- Left side member of the base of a benchtop glue dispensing robot. It carries the deck, one bridge column, the tray and two feet.
- Datum: x inward from its outer face, y back from a line 13.5 ahead of the deck's front edge, z up from the bench.
- Deck, 15.88 thick, lies at z 115.4: M6 at x 22, y 55, 275, 495.
- Column bears on the outer face: M8 at y 445 and 499, z 42 and 94; 5 mm dowels at the same y, z 68; 24 mm cable way at y 472, z 68.
- Tray from below, at z 19.9: M4 at x 22, y 60, 240, 420. Feet: M8 at x 28, y -6 and 480.
- Side cover: M4 at y 40, 220, 400, z 42. Rear cover at y 518.5: M4 at x 6, z 28 and 108.
- The front panel fills the space ahead of y -22.5 at the bottom and y 28 at the top.
- Column load: 150 N down, 23 N m tipping sideways.
- 300 a year.

Deck above, tray below and column outside ask for three flat faces, which a channel gives in one section. I extrude it in 6063-T6, 95.5 high and 36 wide, and saw it to length.

All walls are 12 mm. That gives the column's M8 screws 1.5 diameters of thread without nuts. The 23 N m acts on screws 52 apart, so the pair in tension sees 440 N. The deck's M6 x 25 screws reach 9 mm into the upper flange.

The front end is sawn at 30 degrees. The lower flange then runs forward to y -22 and holds the front foot at y -6, while the upper flange's top face starts at y 33, behind the panel's ledge.

Holes are drilled, reamed and tapped in a jig, so that dowels and screws keep their places to each other. The surface stays bare, with no paint between column and frame.

CAD program (build123d, mm):

```python
"""Left frame. Here x counts from the robot's middle: the outer face lies at x -278 and inward is +x. y and z are the brief's."""

import math
from build123d import *

UP = (0, 0, 1)
DOWN = (0, 0, -1)
RIGHT = (1, 0, 0)
FRONT = (0, -1, 0)
BACK = (0, 1, 0)
SIDES = (-1, 1)
PITCH = {3: 0.5, 4: 0.7, 5: 0.8, 6: 1, 8: 1.25}  # ISO metric coarse
HALF = 280
REAR = 518.5
FOOT_H = 18
TRAY_T = 1.9
FRAME_H = 95.5
FLOOR_Z = FOOT_H + TRAY_T
FRAME_TOP = FLOOR_Z + FRAME_H
FRAME_X, FRAME_W, FRAME_WALL, FRAME_TOE, FRAME_RAKE = 278, 36, 12, -22, 30
DECK_SCREWS = [(s * 256, y) for s in SIDES for y in (55, 275, 495)]
SHELL_SCREWS = [(y, 42) for y in (40, 220, 400)]
TRAY_SCREWS = [(s * 256, y) for s in SIDES for y in (60, 240, 420)]
REAR_SCREWS = [(s * 272, z) for s in SIDES for z in (28, 108)]
FEET = [(s * 250, y) for s in SIDES for y in (-6, 480)]
COLUMN_BOLTS = [(y, z) for y in (445, 499) for z in (42, 94)]
COLUMN_DOWELS = ((445, 68), (499, 68))
DOWEL_PRESS = 4.97
COLUMN_DUCT = (472, 68)
COLUMN_DUCT_D = 24


def outline(*corners):
    """A face through corners (x, y) or (x, y, radius)."""
    with BuildSketch() as face:
        Polygon(*[c[:2] for c in corners], align=None)
        for x, y, radius in (c for c in corners if len(c) == 3):
            fillet(face.vertices().sort_by_distance((x, y, 0))[0], radius)
    return face.sketch


def at_x(x, points):
    return [(x, y, z) for y, z in points]


def at_y(y, points):
    return [(x, y, z) for x, z in points]


def at_z(z, points):
    return [(x, y, z) for x, y in points]


def facing(points, way):
    """A place at each point, with its z along way."""
    return [Plane(p, (UP if way[1] else BACK) if way[0] else RIGHT, way).location for p in points]


def prism(sketch, start, end, plane=Plane.XY, mode=Mode.ADD):
    extrude(plane.offset(start) * sketch, end - start, dir=plane.z_dir, mode=mode)


def pocket(sketch, start, end, plane=Plane.XY):
    prism(sketch, start, end, plane, Mode.SUBTRACT)


def pegs(points, way, d, length, mode=Mode.ADD):
    with Locations(*facing(points, way)):
        Cylinder(d / 2, length, align=(Align.CENTER, Align.CENTER, Align.MIN), mode=mode)


def holes(points, way, d, depth):
    pegs(points, way, d, depth, Mode.SUBTRACT)


def tapped(points, way, m, depth, pitch=None):
    """Blind threads, with the core hole two pitches deeper."""
    pitch = pitch or PITCH[m]
    holes(points, way, m, depth)
    holes(points, way, round(m - pitch, 1), depth + 2 * pitch)


def lead_in(points, way, d, size):
    with Locations(*facing(points, way)):
        Cone(d / 2 + size, d / 2, size, align=(Align.CENTER, Align.CENTER, Align.MIN), mode=Mode.SUBTRACT)


def frame_section(side):
    web, toe = FRAME_X - FRAME_WALL, FRAME_X - FRAME_W
    low, high = FLOOR_Z + FRAME_WALL, FRAME_TOP - FRAME_WALL
    corners = [(FRAME_X, FLOOR_Z, 0.5), (FRAME_X, FRAME_TOP, 0.5), (toe, FRAME_TOP, 1), (toe, high, 1), (web, high, 3), (web, low, 3), (toe, low, 1), (toe, FLOOR_Z, 1)]
    return outline(*[(side * x, z, r) for x, z, r in corners])


side = -1

own = lambda points: [p for p in points if p[0] * side > 0]
face, inward = side * FRAME_X, (-side, 0, 0)
with BuildPart() as part:
    prism(frame_section(side), -REAR, -FRAME_TOE, Plane.XZ)
    pocket(outline((FRAME_TOE, FLOOR_Z), (FRAME_TOE + FRAME_H * math.tan(math.radians(FRAME_RAKE)), FRAME_TOP), (FRAME_TOE, FRAME_TOP)), -HALF, HALF, Plane.YZ)
    holes(at_z(FRAME_TOP, own(DECK_SCREWS)), DOWN, 6, FRAME_WALL)
    holes(at_z(FLOOR_Z, own(TRAY_SCREWS)), UP, 4, FRAME_WALL)
    holes(at_z(FLOOR_Z, own(FEET)), UP, 8, FRAME_WALL)
    holes(at_x(face, COLUMN_BOLTS), inward, 8, FRAME_WALL)
    holes(at_x(face, COLUMN_DOWELS), inward, DOWEL_PRESS, FRAME_WALL)
    lead_in(at_x(face, COLUMN_DOWELS), inward, DOWEL_PRESS, 0.5)
    holes(at_x(face, SHELL_SCREWS), inward, 4, FRAME_WALL)
    tapped(at_y(REAR, own(REAR_SCREWS)), FRONT, 4, 10)
    if side < 0:
        holes(at_x(face, [COLUMN_DUCT]), inward, COLUMN_DUCT_D, FRAME_WALL)

result = part.part
```
